Cut grass winds itself round an open hub, so the outer face of each of a mower's two caster wheels needs a cover that a customer can take off to reach the axle screw. From the wheel's middle plane, the rim ends at z 22 with a recess of 44.35 mm radius down to a ledge at z 18, the screw's head reaches z 17, and a web from z −1.5 to 1.5 has four windows, 7.8 mm wide, from radius 39.6 to 42.8 mm. The cover turns with the wheel in wet grass and must hold when it brushes stones; 40,000 a year are needed, and it may stand out up to 5 mm.

Nothing should stick out for grass to catch, so the cap is a shallow dome that rises only 2 mm above the rim. Its edge sits on the ledge inside the recess, with 0.2 mm of play, and the rim shields it from stones.

Four hooks, 7 mm wide, pass through the windows and catch behind the web, so it needs no screws. They are long, about 20 mm from the foot of the cap's edge, where they come free, to the catch, and 1.4 to 1.8 mm thick. To enter, each bends by 0.5 mm, which strains it by 1.5 × 1.6 × 0.5 / 20² = 0.3%. PP stands that many times over. A screwdriver from the wheel's inner side frees them.

The catches would lock in a plain mould, so each hook has its own slide. The cap is 2 mm thick and clears the screw's head by 5 mm. A small ring is sunk into its face.

The part in build123d (millimetres):

```python
"""Caster cap."""

import math
from build123d import *

DRAFT = math.tan(math.radians(1))
HOOKS = 4
CASTER_W = 44
CASTER_DRUM = 47
CAP_HOOK_R = 42.6
CAP_HOOK_W = 7


def oblong(x0, x1, y0, y1, r=0):
    return [(x0, y0, r), (x1, y0, r), (x1, y1, r), (x0, y1, r)]


def outline(corners, z=0, inset=0):
    """A closed wire at height z through corners (x, y, radius), drawn in by inset: one size, or one for the side after each corner."""
    points = [Vector(c[0], c[1], z) for c in corners]
    insets = inset if isinstance(inset, list) else [inset] * len(points)
    way = math.copysign(1, sum(a.cross(b).Z for a, b in zip(points, points[1:] + points[:1])))
    bends = []
    for k, (p, corner) in enumerate(zip(points, corners)):
        u, v = (p - points[k - 1]).normalized(), (points[(k + 1) % len(points)] - p).normalized()
        p, turn = p + (v * insets[k - 1] - u * insets[k]) * (way / u.cross(v).Z), math.atan2(u.cross(v).Z, u.dot(v))
        r = max(corner[2] - min(insets[k - 1], insets[k]) * math.copysign(1, turn * way), 0.3) if len(corner) > 2 and corner[2] else 0
        leg = r * math.tan(abs(turn) / 2)
        bends.append((p - u * leg, p + (v - u).normalized() * (r / math.cos(turn / 2) - r), p + v * leg) if r else (p,))
    edges = []
    for bend, following in zip(bends, bends[1:] + bends[:1]):
        edges += [Edge.make_three_point_arc(*bend)] if len(bend) > 1 else []
        edges.append(Edge.make_line(bend[-1], following[0]))
    return Wire(edges)


def stack(corners, *levels):
    """A solid through the outline at each level (z, inset)."""
    return Solid.make_loft([outline(corners, *level) for level in levels], ruled=True)


def drafted(corners, wide, narrow, inset=0, draft=DRAFT):
    """The outline at height wide, tapering by its draft toward height narrow."""
    return stack(corners, (wide, inset), (narrow, inset + draft * abs(narrow - wide)))


def turned(profile, x=0, y=0):
    """A profile (r, z, radius of the corner) revolved about the upright through x, y."""
    return Solid.revolve(Face(outline(profile)).rotate(Axis.X, 90), 360, Axis.Z).translate((x, y, 0))


def across(profile, y0, y1):
    """A profile (x, z, radius) extruded from y0 to y1."""
    return Solid.extrude(Face(outline(profile)).rotate(Axis.X, 90).translate((0, y0, 0)), (0, y1 - y0, 0))


def cut(solids):
    """Takes solids out of the piece that is being built."""
    add(solids, mode=Mode.SUBTRACT, clean=False)


def join(solids):
    """Adds solids to the piece that is being built."""
    add(solids, clean=False)


def spun(solid, count, start=0):
    """Copies of a solid evenly round the z axis."""
    return [solid.rotate(Axis.Z, start + 360 * k / count) for k in range(count)]


r, half = CASTER_DRUM - 2.85, CASTER_W / 2
hook = [(CAP_HOOK_R + dx, z) for dx, z in ((-1.8, half - 1), (-1.4, -4.4), (-0.4, -4.4), (0.7, -2.3), (0.7, -1.6), (0, -1.6), (0, half - 1))]
with BuildPart() as cap:
    with BuildSketch(Plane.XZ):
        Polygon((0, half + 2), (r - 8, half + 1.6), (r - 0.2, half), (r, half - 4), (r - 2, half - 4), (r - 2.2, half - 1.6), (r - 8, half - 0.4), (0, half), align=None)
    revolve(axis=Axis.Z)
    join(spun(across(hook, -9, 9) & drafted(oblong(30, 50, -CAP_HOOK_W / 2, CAP_HOOK_W / 2), half, -5), HOOKS))
    cut(turned([(5, half + 1.4), (5.8, half + 1.4), (6.2, half + 3), (4.6, half + 3)], 0, -29))

result = cap.part
```
